The sliding roof of a welding cell is a flat sheet with a sloping border all round. This part is the border along a long edge; the same piece serves front and rear.
- Finished roof: 1,530 x 940 mm over the outside.
- Border profile, shared with the two short sides: 40 mm outward while falling 30 mm, then 22.5 mm straight down. With the top sheet the roof is 54 mm high.
- The flat top sheet, 1,443 x 853 mm and 1.5 mm thick, lies on this part and is joined to it along its rim.
- The short sides' borders meet it at both corners, at 45 degrees in plan.
- The roof is pushed by hand and must not flap or drum; it stands over spatter and fume.
- 240 a year.

Folding the border from the top sheet itself would need one large blank with awkward corners. As a strip of its own it is a simple job: 1.9 mm DC01, laser-cut, folded twice, and welded.

A flat lap of 25 mm runs under the top sheet. The sheet ends 2 mm short of the first bend, which leaves a land for the weld. Then come the slope, bent 37 degrees, and the upright skirt. With its two bends the strip works as a stiffening rim for the thin top.

The ends of the lap are mitred and the slope widens towards the skirt, so the four strips meet along the roof's diagonal corners. The skirt is 1,524 mm long and stops 3 mm short of each outer corner. With a neighbour that stops just as short, the gaps between skirts and between slopes are 1.6 mm at most at their root, which the weld fills. Skirts that stop 6 mm short would leave almost 6 mm open between them, and 2 to 5 mm between the slopes: too much for a weld in 1.9 mm sheet. So the designer of the short sides' borders is asked for the same ends: skirts of 934 mm, with the slope widened to match.

The model, in FreeCAD:

```python
"""Roof front."""

import math
import FreeCAD as App
import Part
from FreeCAD import Vector

THIN = 1.52
SHEET = 1.9
ROOF = (1530, 940)
ROOF_SKIRT = 24
ROOF_CHAMFER = (40, 30)


def prism(points, height):
    corners = [Vector(*p) for p in points]
    face = Part.Face(Part.makePolygon(corners + corners[:1]))
    return face.extrude(Vector(0, 0, height))


EX, EZ = Vector(1, 0, 0), Vector(0, 0, 1)


def flange(at, a, b, t, length, angle=90, trim=(0, 0)):
    """Folds a flange up from the edge a to b of a sheet that lies to the right of it; the inner radius is t. Gives the flange's own frame and its solids."""
    edge = Vector(*b) - Vector(*a)
    width = edge.Length
    root = at * App.Placement(Vector(*a), App.Rotation(EZ, math.degrees(math.atan2(edge.y, edge.x))))
    hinge = Vector(0, 0, 2 * t)
    section = Part.Face(Part.makePolygon([
        Vector(0, 0, 0), Vector(0, 0, t), Vector(width, 0, t), Vector(width, 0, 0), Vector(0, 0, 0)]))
    bend = section.revolve(hinge, EX, angle).transformed(root.toMatrix())
    leg = root * App.Placement(Vector(), App.Rotation(EX, angle), hinge)
    sheet = prism([(0, 0), (width, 0), (width - trim[1], length), (trim[0], length)], t)
    return leg, [bend, sheet.transformed(leg.toMatrix())]


ROOF_PITCH = math.degrees(math.atan2(ROOF_CHAMFER[1], ROOF_CHAMFER[0]))
ROOF_SETBACK = [2 * SHEET * math.tan(math.radians(a / 2)) for a in (ROOF_PITCH, 90 - ROOF_PITCH)]
ROOF_FLAT, ROOF_LAP = [size / 2 - ROOF_CHAMFER[0] - ROOF_SETBACK[0] for size in ROOF], 25


def make_roof_edge(x, y):
    """Lap, chamfer and skirt, mitred for the corner welds.
    Upside down: the lap's face against the top sheet is z = 0, and the skirt points to +z. The roof's middle is x = y = 0."""
    long, flare = math.hypot(*ROOF_CHAMFER) - sum(ROOF_SETBACK), ROOF_CHAMFER[0] - 0.9 * SHEET  # leaves the corner welds a root gap of 1.6 at most
    lap = prism([(x, y), (x, -y), (x - ROOF_LAP, ROOF_LAP + 0.5 - y), (x - ROOF_LAP, y - ROOF_LAP - 0.5)], SHEET)
    chamfer_at, chamfer = flange(App.Placement(), (x, y), (x, -y), SHEET, long, ROOF_PITCH, (-flare, -flare))
    _, skirt = flange(chamfer_at, (-flare, long), (2 * y + flare, long), SHEET, ROOF_SKIRT - THIN - ROOF_SETBACK[1], 90 - ROOF_PITCH)
    return lap.multiFuse(chamfer + skirt).removeSplitter()


result = make_roof_edge(*ROOF_FLAT[::-1])
Part.show(result)
```
